- Insulates one side of a round oven, between its heater and a thin metal can.
- Datum: the oven's axis; z 0 is the top of the insulation under the oven.
- Heater: Ø159, from z 13 to 73, skin up to 260 °C. Its clamp box stands out at 65° and reaches 73°.
- The oven's lid ends at z 88, and a pad on it at z 96. A steel deck lies at z 99.
- Can: Ø173.2 inside; it should stay under 105 °C. It has a service opening from 239° onward, which must stay clear. At 165° and 235°, at z 41.5, an M3 nut and its screw's end stand up to 3.4 mm inward from it.
- A shutter blade swings through between 184° and 250°, with its top at z 3.8.
- Nothing may smoke or burn at these temperatures.
- 600 a year.

At 260 °C wool and polyester are out, so the felt is needled glass fibre, good to 550 °C, with its size baked out. It is cut as a flat strip and laid round a form, which needs only a cheap die.

The strip is 8 mm thick and 173 mm across outside, so it lies against the can. Its 157 mm bore is smaller than the heater, which presses 1 mm into it and leaves no air gap. The can's two nuts and screw ends press into the soft felt from outside and leave 3.7 mm of it over the heater; these spots are only about 6 mm across and hardly add to the heat. It runs from 75°, just past the clamp, to 239°, where the opening begins. Its 96 mm height covers the oven up to the top of the lid's pad.

Even if its full height were at 260 °C, with the can at 105 °C, only about 23 W would pass through: 0.045 W/mK, with 7 mm left over the heater.

A notch 7 mm high in the lower edge, from 184° to the end, clears the blade by 3.2 mm.

CAD program (build123d, mm):

```python
"""Oven wrap."""

import math
from build123d import *

CUT = Mode.SUBTRACT


def polar(r, angle, about=(0, 0)):
    return about[0] + r * math.cos(math.radians(angle)), about[1] + r * math.sin(math.radians(angle))


PLATE = 3
DECK_Z = 240
FLOOR_Z = 260
PAD_T = 8
SLEEVE_H = 81
DECK_TOP = DECK_Z + PLATE
FLOOR_TOP = FLOOR_Z + PLATE
LID_Z = FLOOR_TOP + SLEEVE_H
LID_TOP = LID_Z + PLATE
BAND_ANGLE = 65
BAND_GAP = 20
WRAP_BORE, WRAP_T = 157, 8  # the band heater presses 1 into it
HATCH_WAY = (239, 303)
SHUTTER_NOTCH = (184, 250)


def prism(points, plane, length, radius=0, mode=Mode.ADD):
    with BuildSketch(plane) as outline:
        with BuildLine():
            Polyline(*points, close=True)
        make_face()
        if radius:
            fillet(outline.vertices(), radius)
    extrude(outline.sketch, length, dir=plane.z_dir, mode=mode)


def shell(inner_d, wall, height, span, notches=()):
    """A sheet that is rolled from one angle to another, with notches (from, to, height) in its lower edge."""
    with BuildPart() as ring:
        with BuildSketch(Plane.XZ.rotated((0, 0, span[0]))) as section:
            with Locations((inner_d / 2, 0)):
                Rectangle(wall, height, align=Align.MIN)
        revolve(section.sketch, Axis.Z, (span[1] - span[0]) % 360)
        for start, end, high in notches:
            prism([(0, 0), polar(200, start), polar(200, end)], Plane.XY, high, mode=CUT)
    return ring.part


WRAP_Z = DECK_TOP + 2 * PAD_T
NOTCH_TOP = FLOOR_TOP + 3
WRAP_H, WRAP_NOTCHES = LID_TOP + PAD_T - WRAP_Z, [(*SHUTTER_NOTCH, NOTCH_TOP - WRAP_Z)]
WRAP = (WRAP_BORE, WRAP_T, WRAP_H, (BAND_ANGLE + BAND_GAP / 2, HATCH_WAY[0]), WRAP_NOTCHES)  # from the heater's clamp to the hatch

result = shell(*WRAP)
```
